- One of two side members of a robot's left shin; 8 a year.
- Datum: knee axis on the shin's mid-plane; x forward, y left, z up.
- Knee: a 25 x 37 x 7 bearing, already on its journal, y = -41.6 to -48.6. The plate goes on last and must not push the bearing sideways. 1.8 kN radial.
- The knee drive fills 120 diameter round the axis out to y = -34.5, and 80 diameter out to y = -41. Four M4 heads on a 110 circle stand out to y = -38.5. Its plug stands 37 to 74 mm from the axis, reaches y = -43, and swings from the front over the top to the rear as the knee folds.
- Ankle drive: axis x = 6, z = -125, shoulder y = -35, nose 52 x 9 pointing to -y, eight M4 on 63, dowel.
- Its crank runs from y = -45 outward, end radius 9 at 46 mm, up to 64 degrees above level at the rear.
- Spacer at z = -70, end face y = -35, one M5.
- Cable clip on the outer face: one tapped M3 at x = 0, z = -48.
- Ankle beam: face y = -35, from z = -246 down, M5 at x = ±12, z = -255 and -277. A rod sweeps past outside: 8 mm of room, screw heads included.

The knee drive forces a step into this plate. Beside the drive it has to run outside y = -41, but ankle drive and beam want it at -35. I mill it from 7075-T6 in one piece: an 8 mm head from y = -42, and a 9 mm strip from -35, which starts at z = -63, just clear of the drive. The two overlap round the spacer's screw. The knee drive's plug reaches 1 mm past the head's inner face, but the head is only 24 mm in radius there, so the plug swings round it.

The bearing seat is bored 37.03 mm, so the plate slides over the ring by hand. Medium retaining compound in that gap then keeps the ring from creeping; the plate's screws are tightened before it sets, so that it doesn't hold the ring off its place. A 1 mm lip covers the bearing's edge but stays 0.4 mm off it, so no side force reaches the balls.

Round the ankle drive the strip widens to a ring of 37.5 mm radius. The crank's end would strike the head's lower edge, which gets a notch with 1 mm of play. At the beam the plate thins to 5 mm. With low button heads it stands 7.75 mm high, under the rod.

The model, in build123d:

```python
"""Left inner shin plate."""

import math
from types import SimpleNamespace
from build123d import *

CLEAR = {2.5: 2.9, 3: 3.4, 4: 4.5, 5: 5.5, 6: 6.6, 8: 9}
COUNTERBORE = {3: 6.2, 4: 7.7, 5: 9.2, 6: 11, 8: 14}
PIN_PLAY = 0.03
DOWEL = 4
DOWEL_SLIP = DOWEL + PIN_PLAY
RUN_GAP = 1  # between a link and the ring that holds its drive
CLAMP_GAP = 0.5
SPIGOT = 2
PLATE_FLANGE = 2
COVER_H = 6
BOARD_T = 1.6
CARRIER_T = 2.5
MAGNET_H = 2
BOARD_ROOM = 7.5
CHIP_H = 0.9
ENCODER_GAP = 1
KNEE_GAP = 4
SNAP_GROOVE_W = 1.3
SNAP_LAND = 2
LEG_PLUG = SimpleNamespace(name="Leg", w=20, h=8.5, length=12, boot=22, pin=3.5, pins=(-8.5, 6.5), amps=(30, 60), grams=(7, 12))
SMALL_PLUG = SimpleNamespace(name="Small", w=14, h=5.5, length=11, boot=14, pin=2, pins=(-8.5, 4.4), amps=(15, 30), grams=(3, 4))


def drive_size(**sizes):
    """A drive's sizes, with the depths of its stack behind the shoulder."""
    s = SimpleNamespace(**sizes)
    s.out = s.nose_h + RUN_GAP
    s.roller_end = s.setback + s.roller[2]
    s.carrier_end = s.roller_end + CARRIER_T
    s.clamp_seat = s.clamp_l - s.carrier_end + 0.5
    s.gear_end = s.roller_end + s.gear_h
    s.housing_end = s.gear_end + SPIGOT - CLAMP_GAP
    s.plate_end = s.gear_end + SPIGOT + PLATE_FLANGE
    s.ball_end = s.gear_end + SPIGOT + 2 * s.ball[2]
    s.boss_end = s.ball_end + SNAP_GROOVE_W + SNAP_LAND
    s.stack_start = s.plate_end + 2 + s.winding
    s.stack_end = s.stack_start + s.stator[2]
    s.board_back = s.stack_end + BOARD_ROOM
    s.length = s.board_back + COVER_H
    s.rod_end = s.board_back - BOARD_T - CHIP_H - ENCODER_GAP - MAGNET_H
    s.rotor_d = s.stator[1] - 1
    s.rotor_bore = s.rotor_d - 2 * s.rotor_wall
    s.socket_mouth = s.board / 2 - 1.5
    s.shell_end = s.d / 2 + s.shell_proud - s.socket_mouth
    s.stages = [1 + s.teeth[0] // sun for sun in s.teeth[1:]]
    s.ratio = math.prod(s.stages)
    s.sizes = sizes
    return s


LARGE = drive_size(
    name="Large", d=120, nose=96, nose_h=10, bolts=12, bolt=5, bolt_circle=110, bolt_l=14, grip=5, clock=0,
    out_bolts=8, out_bolt=6, out_circle=50, out_l=16, out_grip=6, pilot=32, flange=68, seal=(82, 4),
    roller=(60, 90, 13), roller_name="RB6013", race=74, setback=-3, ring=90, gear_h=19, stage_h=6, module=1, teeth=(72, 18, 24),
    hub=5, hollow=32, clamp=4, clamp_circle=49, clamp_l=16, pin=8, pin_circle=46, stator=(102, 77, 18), winding=2.5, coils=24, rotor_wall=4.5,
    ball=(12, 24, 6), ball_name="6901", ball_race=15.8, sun_shank=8, rod_l=50, tie=4, tie_l=45, board=74, lead=3, leads=(-7, -13.5, 14), plug=LEG_PLUG,
    bridge=(-1, -12.7, 35, 14), magnet=(12, 20, 3), shell_proud=14, rated=68, peak=200, grams=dict(roller=300, ring=310, carrier=220, first=130, sun=14, stator=440, rotor=135))
SMALL = drive_size(
    name="Small", d=70, nose=52, nose_h=9, bolts=8, bolt=4, bolt_circle=63, bolt_l=12, grip=5, clock=135,
    out_bolts=6, out_bolt=4, out_circle=30, out_l=12, out_grip=5, pilot=20, flange=42, seal=(48, 3),
    roller=(40, 51, 5), roller_name="RAU4005", race=44, setback=2, ring=55, gear_h=15, stage_h=3.5, module=0.6, teeth=(72, 18, 18),
    hub=2, hollow=16, clamp=3, clamp_circle=32, clamp_l=12, pin=5, pin_circle=25, stator=(56, 40, 14), winding=2, coils=12, rotor_wall=3.5,
    ball=(8, 16, 5), ball_name="688", ball_race=10.6, sun_shank=5.5, rod_l=40, tie=3, tie_l=40, board=50, lead=1.3, leads=(-7, -10.5, 9), plug=SMALL_PLUG,
    bridge=(-3, -9.7, 23, 9), magnet=(10, 16, 3), shell_proud=5, rated=16, peak=45, grams=dict(roller=27, ring=90, carrier=72, first=30, sun=4, stator=128, rotor=40))
ANKLE = drive_size(**SMALL.sizes | dict(
    name="Ankle", pilot=14, flange=40, roller=(30, 55, 10), roller_name="RB3010", race=42, gear_h=19, teeth=(72, 12, 18),
    hub=4, hollow=10, clamp_circle=23, clamp_l=16, pin=6, pin_circle=21, rod_l=45,
    rated=22, peak=63, grams=dict(roller=120, ring=118, carrier=88, first=34, sun=3)))
SERVO = SimpleNamespace(
    name="Servo", d=45, length=40, nose=28, nose_h=6, out=7, bolts=4, bolt=3, bolt_circle=38, bolt_l=8, grip=3,
    out_bolts=4, out_bolt=3, out_circle=17, out_l=12, out_grip=6, pilot=10, flange=24, rated=2, peak=4)
RING = {"Large": 62, "Medium": 52, "Small": 37.5, "Servo": 25}  # outside radius of the ring that holds each drive
KNEE_BEARING = (25, 37, 7)
KNEE_SEAT = KNEE_BEARING[1] + 0.03


def seat(origin, z, x):
    return Plane(origin=origin, x_dir=x, z_dir=z)


X, Y, Z = Vector(1, 0, 0), Vector(0, 1, 0), Vector(0, 0, 1)
KNEE_OUT = seat((0, 42, 0), Y, Z)
SHIN_Y = 35
SHIN_X = 24
SUPPORT_T = 8
SUPPORT_Y = KNEE_OUT.origin.Y - LARGE.out - LARGE.length - KNEE_GAP
INNER_STEP = -63
SHIN_TAIL = -286
BEAM_TOP = -246
BEAM_X = 21
ANKLE_DRIVE_X = 6
UPPER_DRIVE_Z = -125
UPPER_CASE = seat((ANKLE_DRIVE_X, -SHIN_Y, UPPER_DRIVE_Z), -Y, X + Z)
BEAM_SCREWS = [(x, z) for x in (-12, 12) for z in (-255, -277)]
BEAM_DOWELS = [(0, -253), (0, -279)]
OUTER_TAIL_GRIP = 4  # for the shin's other side member, whose screw heads are sunk flush; not used on this plate
SPACER_AT = (0, -70)
CRANK = 46
CRANK_END = 9
CRANK_RISE, INNER_TAIL_T = 64, 5  # the inner plate leaves room for its crank at this angle over level, and for the long rod
SHIN_CLIP = seat((0, SUPPORT_Y - SUPPORT_T, -48), -Y, X)


def side(y):
    """The plane at y, with x and z as its axes; its normal points to -y."""
    return Plane.XZ.offset(-y)


def polar(diameter, angles):
    return [(diameter / 2 * math.cos(math.radians(a)), diameter / 2 * math.sin(math.radians(a))) for a in angles]


def bolt_circle(diameter, count):
    return polar(diameter, [(k + 0.5) * 360 / count for k in range(count)])


def outline(*circles):
    """A face wrapped anticlockwise round circles (x, y, radius): 0 is a corner, and a negative radius a hollow."""
    runs = []
    for (x0, y0, r0), (x1, y1, r1) in zip(circles, circles[1:] + circles[:1]):
        way = math.atan2(y1 - y0, x1 - x0) - math.asin((r1 - r0) / math.hypot(x1 - x0, y1 - y0))
        out = Vector(math.sin(way), -math.cos(way))
        runs.append((Vector(x0, y0) + out * r0, Vector(x1, y1) + out * r1, Vector(math.cos(way), math.sin(way))))
    edges = []
    for (start, end, way), (after, _, _) in zip(runs, runs[1:] + runs[:1]):
        edges.append(Edge.make_line(start, end))
        if (after - end).length > 1e-6:
            edges.append(Edge.make_tangent_arc(end, way, after))
    return Face(Wire(edges))


def both_sides(*half):
    """The circles of an outline's right half, from the bottom up, and their mirror images."""
    return (*half, *[(-x, y, r) for x, y, r in reversed(half) if x])


def sink(plane, spots, diameter, depth):
    """Flat-bottomed holes from the plane, against its normal."""
    with Locations(plane), Locations(*spots):
        Cylinder(diameter / 2, depth, align=(Align.CENTER, Align.CENTER, Align.MAX), mode=Mode.SUBTRACT)


def counterbored(plane, spots, size, thickness, grip):
    sink(plane, spots, CLEAR[size], thickness)
    if thickness > grip:
        sink(plane, spots, COUNTERBORE[size], thickness - grip)


def face_at(origin, normal):
    """A plane on a side face (normal along y: spots are x, z) or an end face (along x: y, z)."""
    return Plane(origin=origin, x_dir=X if abs(normal.Y) or abs(normal.Z) else Y, z_dir=normal)


def seen(plane, spots):
    """Spots given along the frame's own axes, in the plane's axes."""
    flip = plane.y_dir.X + plane.y_dir.Y + plane.y_dir.Z
    return [(u, v * flip) for u, v in spots]


def case_spots(s, only=None):
    return [spot for k, spot in enumerate(bolt_circle(s.bolt_circle, s.bolts)) if only is None or k in only]


def case_seat(s, plane, only=None, beyond=0, plugs=(0,)):
    """The bore for a drive's nose, the holes for its case screws, and one for its dowel at each angle that its plug takes."""
    face, depth = plane.offset(s.nose_h + beyond), s.nose_h + beyond
    sink(face, [(0, 0)], s.nose, depth)
    counterbored(face, case_spots(s, only), s.bolt, depth, s.grip)
    if s is not SERVO:
        sink(face, polar(s.bolt_circle, [angle + s.clock for angle in plugs]), DOWEL_SLIP, depth)


def clip_holes(plane, depth, mirrored=(1, 1, 1)):
    """The tapped hole for a cable clip; a link that serves both sides has its mirror image too."""
    for signs in sorted({(1, 1, 1), mirrored}):
        sink(Plane(Vector(*[v * k for v, k in zip(plane.origin, signs)]), z_dir=[v * k for v, k in zip(plane.z_dir, signs)]), [(0, 0)], 3, depth)


def rim(part, axis, end):
    """The outer edges of the part's last (-1) or first (0) face along the axis."""
    return part.faces().filter_by(axis).sort_by(axis)[end].outer_wire().edges()


def shin_strip(top, drive_z):
    """The outline of a shin plate below its step, round the ring of one ankle drive."""
    ring, blend, corner = (ANKLE_DRIVE_X, drive_z, RING["Small"]), 20, 8
    return outline((-SHIN_X, top, 0), (-SHIN_X - blend, drive_z + 40, -blend), ring, (-BEAM_X - blend, drive_z - 42, -blend),
                   (corner - BEAM_X, SHIN_TAIL + corner, corner), (BEAM_X - corner, SHIN_TAIL + corner, corner),
                   (BEAM_X + blend, drive_z - 47, -blend), ring, (SHIN_X + blend, drive_z + 45, -blend), (SHIN_X, top, 0))


def shin_plate_holes(way, spacer_face, spacer_thickness):
    tail = face_at(way * (SHIN_Y + SMALL.nose_h), way)
    counterbored(tail, seen(tail, BEAM_SCREWS), 5, SMALL.nose_h, OUTER_TAIL_GRIP if way == Y else INNER_TAIL_T)
    if way == Y:  # the knee's support bearing places the inner plate
        sink(tail, seen(tail, BEAM_DOWELS), DOWEL_SLIP, SMALL.nose_h)
    counterbored(spacer_face, seen(spacer_face, [SPACER_AT]), 5, spacer_thickness, 5)


right = False

outside, corner = SUPPORT_Y - SUPPORT_T, (SHIN_X - 8, INNER_STEP - 6, 8)
crank_end = Vector(ANKLE_DRIVE_X, UPPER_DRIVE_Z) + polar(2 * CRANK, [180 - CRANK_RISE])[0]
with BuildPart() as part:
    with BuildSketch(side(SUPPORT_Y)) as support:
        add(outline(*both_sides(corner, (0, 0, SHIN_X))))
        with Locations(crank_end):  # the crank's end swings into the step
            Circle(CRANK_END + RUN_GAP, mode=Mode.SUBTRACT)
        fillet(support.vertices().sort_by_distance(crank_end)[:2], 2)
    extrude(amount=SUPPORT_T)
    chamfer(rim(part, Axis.Y, 0), 1)
    with BuildSketch(side(-SHIN_Y)):
        add(outline(*both_sides(corner, (SHIN_X, INNER_STEP, 0))))
    extrude(amount=-SHIN_Y - SUPPORT_Y)
    with BuildSketch(side(-SHIN_Y)):
        add(shin_strip(INNER_STEP, UPPER_DRIVE_Z))
    extrude(amount=SMALL.nose_h)
    with Locations((0, -SHIN_Y - INNER_TAIL_T, BEAM_TOP)):  # the long rod passes over the tail
        Box(2 * SHIN_X, SMALL.nose_h, BEAM_TOP - SHIN_TAIL, align=(Align.CENTER, Align.MAX, Align.MAX), mode=Mode.SUBTRACT)
    sink(face_at(Y * SUPPORT_Y, Y), [(0, 0)], KNEE_SEAT, KNEE_BEARING[2])
    sink(face_at(Y * SUPPORT_Y, Y), [(0, 0)], KNEE_BEARING[1] - 4, SUPPORT_T)
    case_seat(ANKLE, UPPER_CASE, plugs=(0, 90))
    shin_plate_holes(-Y, side(outside), -SHIN_Y - outside)
    clip_holes(SHIN_CLIP, SUPPORT_T)
    if right:
        mirror(about=Plane.XZ, mode=Mode.REPLACE)

result = part.part
```
